Battery cells stand in a row, squeezed lengthwise and cooled by air that rises between them. This part sits on the outer face of the last cell. Datum: the cell's base, at the middle of its width.
- Cell: 120 mm wide, 14 mm thick, 65 mm high. Another frame holds its inner half. Its outer face needs a 1.2 mm air gap, fed from below and emptied sideways near the top.
- Pressure: a soft pad, 122 x 67 mm, starts 2 mm below the base and lies 3.2 mm from the cell. It presses with 2 kN, or 3.5 kN when cells swell.
- Foam rails: 52 mm to each side, 3 mm below the base.
- Straps: 30 mm wide, centred 32 mm up, 62 mm to each side.
- Gas duct on top: 19 mm wide, with its underside 2 mm and its shoulders 10 mm above the cell; over the shoulders it is 17 mm wide. Hold it down against a sponge; it may be pressed 0.5 mm lower at most.
- Flame-retardant; -30 to 50 °C.
- 800,000 a year.

Ribs, cradle and clips in one insulating piece call for injection moulding. Flame-retardant PP is tough enough for the clips.

Nine ribs, 12 mm apart, hold the 1.2 mm air gap. They end 46 to 58 mm up, so the air can turn and leave above the cradle's sides, which stop at 49 mm. A bar closes the gap at the top.

The pad also presses between the ribs, where 10.8 mm is unsupported. So the web behind them is 2 mm thick, with a flat back.

Outside the nine ribs stands one more 1.2 mm rib at each side, 57 mm from the middle and 49 mm high. Without it nothing below the top bar would bear on the cell there, yet the pad presses on a strip 12.4 mm wide. At 2 kN, or 0.245 MPa, the web would bend at the last of the nine with up to 0.245 x 12.4² / 2 x 6 / 2² = 28 MPa, and at 3.5 kN with 49 MPa; this PP yields at 25 to 30 MPa. The edges would lean in and narrow the air gap. With the outer rib only 3.4 mm overhangs, which at 3.5 kN, or 0.428 MPa, bends the web with 4 MPa. Above that rib the web spans 14 mm to the top bar, with up to 0.428 x 14² / 8 x 6 / 2² = 16 MPa. Above the last of the nine, which ends 46 mm up, it spans 17 mm, with up to 0.428 x 17² / 8 x 6 / 2² = 23 MPa. That is close to the yield, and is the web's weakest spot.

The cradle leaves the cell 0.3 mm a side and has flared lead-ins. It reaches 6.9 mm over the 14 mm cell, just short of the next frame, so the ribs take the squeeze and not the frames' edges. Ledges 30.2 mm apart keep each strap at its height.

Two claws catch the duct's shoulders by 0.7 mm. A ledge at each claw's root stops the duct 0.5 mm below its place, which protects the sponge.

The model, in CadQuery:

```python
"""End frame. Half a frame, which cools the outer face of an end cell, with a flat back for the pressure pad."""

import math
import cadquery as cq

FINE_DRAFT = 0.5
WALL = 2
THIN_WALL = 1.5
THIN_ROOT = 0.5
CELL_T = 14
CELL_W = 120
CELL_H = 65
WEB = 1
AIR_GAP = 1.2
SPACER = WEB + 2 * AIR_GAP
FRAME_HALF, FRAME_FOOT, RAIL_Y, SEAL_T = 62, 3, 52, 2
CELL_PLAY, CRADLE_LEAD = 0.3, (2, 20)  # a side in its cradle; the lead-in's length and angle
GAS_HALF = 9.5
GAS_SHOULDER = 10
GAS_STOP = SEAL_T - 0.5 - GAS_SHOULDER  # a ledge at each claw's root: the duct is pressed this far to latch, and can't crush its seal
DUCT_CLAW = [(-0.8, -GAS_SHOULDER), (-0.8, GAS_STOP), (0.1, GAS_STOP), (0.1, 0), (-0.8, 0), (-0.8, 0.6), (0.7, 3.5), (1.6, 3.5),
             (1.6, -GAS_SHOULDER)]  # from the shoulder's edge
STRAP_Z = 32
STRAP_W = 30
END_FRAME_BACK = WALL - WEB / 2
FRAME_GAP = 0.2


def box(u0, u1, v0, v1):
    return [(u0, v0), (u1, v0), (u1, v1), (u0, v1)]


def at_x(x):
    return cq.Workplane("YZ", origin=(x, 0, 0))


def inset(points, d):
    """A counterclockwise outline with square corners, moved inward by d."""
    return [(u - d * math.copysign(1, after[1] - before[1]), v + d * math.copysign(1, after[0] - before[0]))
            for before, (u, v), after in zip([points[-1], *points], points, [*points[1:], points[0]])]


def drafted(points, x, length, angle):
    """A square-cornered outline at x, drawn toward -x and narrowing by an angle."""
    end = inset(points, length * math.tan(math.radians(angle)))
    return at_x(x).polyline(points).close().workplane(offset=-length).polyline(end).close().loft(ruled=True)


def make_end_frame():
    """A ribbed web on a flat back, with half a cradle for the cell, open at the top, and two claws for the gas duct."""
    seat, lug, low, high = CELL_W / 2 + CELL_PLAY, FRAME_HALF + 3, STRAP_Z - STRAP_W / 2 - 0.1, STRAP_Z + STRAP_W / 2 + 0.1
    floor, lip, reach, (lead, flare) = THIN_WALL - FRAME_FOOT, RAIL_Y - 6, (CELL_T - FRAME_GAP) / 2, CRADLE_LEAD
    front, depth = -SPACER / 2, SPACER / 2 + END_FRAME_BACK
    cradle = [(lip, -FRAME_FOOT), (FRAME_HALF, -FRAME_FOOT), (FRAME_HALF, low - WALL), (lug, low - WALL), (lug, low), (FRAME_HALF, low),
              (FRAME_HALF, high), (lug, high), (lug, high + WALL), (seat, high + WALL), (seat, floor),
              *((RAIL_Y + s * THIN_WALL / 2, z) for s, z in ((1, floor), (1, 0), (-1, 0), (-1, floor))), (lip, floor)]

    frame = at_x(-WEB / 2).polyline(box(-seat - 1, seat + 1, -WALL, CELL_H)).close().extrude(WEB)
    frame = frame.union(at_x(front).polyline(box(-FRAME_HALF, FRAME_HALF, CELL_H - WALL, CELL_H)).close().extrude(depth))
    ribs = [*((12 * k, 58 - 3 * abs(k)) for k in range(-4, 5)), (-57, 49), (57, 49)]  # the outer two hold the web's edges off the cell
    for y, top in ribs:  # air rises between the ribs and leaves over the cradle's sides
        rib = box(y - 0.6, y + 0.6, 0, top)
        frame = frame.union(at_x(front).polyline(rib).close().extrude(SPACER / 2))

    # the roots of the ribs and of the top bar
    rib_roots = cq.selectors.BoxSelector((-WEB / 2 - 0.1, -58, -1), (-WEB / 2 + 0.1, 58, 60))
    bar_roots = cq.selectors.BoxSelector((-WEB / 2 - 0.1, -seat - 1.2, CELL_H - WALL - 0.1),
                                         (WEB / 2 + 0.1, seat + 1.2, CELL_H - WALL + 0.1))
    frame = frame.edges(rib_roots + bar_roots).fillet(THIN_ROOT)

    # they stop short of the next frame, so that the ribs press the cell
    side = at_x(front).polyline(cradle).close().extrude(depth).union(drafted(cradle, front, reach, FINE_DRAFT))
    side = side.cut(drafted(box(-seat, seat, 0, CELL_H), front - reach + lead, lead, -flare))
    claw = (at_x(front).polyline([(GAS_HALF + y, CELL_H + GAS_SHOULDER + z) for y, z in DUCT_CLAW]).close()
            .extrude(depth))
    for part in (side, claw):
        frame = frame.union(part).union(part.mirror("XZ"))

    back = at_x(0).polyline(box(-FRAME_HALF, FRAME_HALF, -WALL, CELL_H)).close().extrude(END_FRAME_BACK)
    return frame.union(back)


result = make_end_frame()
```
